- Disposable syringe barrel for a hand dispenser: 12.5 mL over 50 mm of piston travel, plus 2 mm spare. The user must see the filling.
- Heights are from the nozzle's tip, which enters 8 mm openings 40 mm deep.
- Piston: sealing lip 18.04 mm across when free. At its lowest its face is at 49.7. The face has a ring groove 13.2 to 16.2 mm across, 3.2 mm deep, and a nose cone 45 mm long, from 4.5 down to 0.9 mm. Little liquid may stay behind.
- Holder: a fixed seat with its top at 116 and underside at 114, open to the back. Its lips stand 21.7 mm apart, spring 0.55 mm each, and close behind a 22.9 mm round opening. The pocket above has its front wall 12.55 mm from the axis, and keepers at 120.7. A spring presses down at 120.5 with about 38 N.
- Pressure up to 0.12 MPa. 10,000 a year.

12.5 mL over 50 mm needs 250 mm², so the bore is 17.84 mm, and the piston's lip is 0.2 mm tight in it. The bore has no draft, since the dose depends on it; a polished core forms it. Medical polypropylene is clear enough to show the level, resists most reagents and is cheap to throw away. The wall is 1.4 mm, and at 0.12 MPa its stress is below 1 MPa.

The nozzle is 48.5 mm long and 6.4 mm thick at its root, so it reaches the bottom of the openings. Its orifice is 0.8 mm. Its tapered bore follows the piston's cone with about 0.15 mm to spare, and a ridge on the floor fills the piston's groove.

The flange is 25 mm across and 4.5 mm thick, cored from above against sinking. Below it a 22.8 mm band springs the seat's lips apart and lets them close behind it. Marks every 5 mm show tenths of the filling.

The part in build123d (millimetres):

```python
"""Barrel."""

from build123d import *

STROKE = 50
BORE = 17.84
SKIRT = 3.2
RELIEF = [(6.6, 0), (6.8, SKIRT), (7.8, SKIRT), (8.1, 0.1)]  # behind the lip; a ridge on the barrel's floor drives its air out
BARREL_R, BARREL_Z, FLOOR_Z = 10.3, 48.5, 49.7
FLANGE_R, FLANGE_BEVEL, SEAT_Z, FLANGE_Z = 12.5, 0.5, 116, 120.5
BAND_R = 11.4
FOOT_Z = 114
CUT = Mode.SUBTRACT


def turned(*points):
    """A solid of revolution about Z from (radius, height) corners."""
    with BuildPart() as solid:
        with BuildSketch(Plane.XZ):
            Polygon(*points, align=None)
        revolve(axis=Axis.Z)
    return solid.part


r = BORE / 2
with BuildPart() as barrel:
    add(turned((0.4, 0), (0.8, 0), (1.5, 11), (3.2, BARREL_Z), (BARREL_R - 0.4, BARREL_Z), (BARREL_R, BARREL_Z + 0.4),
               (BARREL_R, FOOT_Z), (BAND_R, SEAT_Z - 1), (BAND_R, SEAT_Z), (FLANGE_R, SEAT_Z),
               (FLANGE_R, FLANGE_Z - FLANGE_BEVEL), (FLANGE_R - FLANGE_BEVEL, FLANGE_Z), (r + 0.3, FLANGE_Z), (r, FLANGE_Z - 1.5), (r, FLOOR_Z), (2.4, FLOOR_Z)))
    add(turned((10.2, FLANGE_Z), (10.3, SEAT_Z + 1.5), (11.25, SEAT_Z + 1.5), (11.3, FLANGE_Z)), mode=CUT)  # cores the flange
    add(turned(*[(x + inward, FLOOR_Z + z - 0.1) for (x, z), inward in zip(RELIEF, (0.1, 0.1, -0.2, -0.2))]))
    for i, angle in (0, -80), *[(i, 81) for i in range(11)]:  # zero mark; on the far side a tick for each tenth of the filling
        with BuildSketch(Plane.XZ.rotated((0, 0, angle))):
            with Locations((BARREL_R, FLOOR_Z + 1.5 + i * STROKE / 10)):
                RegularPolygon(0.15, 4)
        revolve(axis=Axis.Z, revolution_arc=18, mode=CUT)

result = barrel.part
```
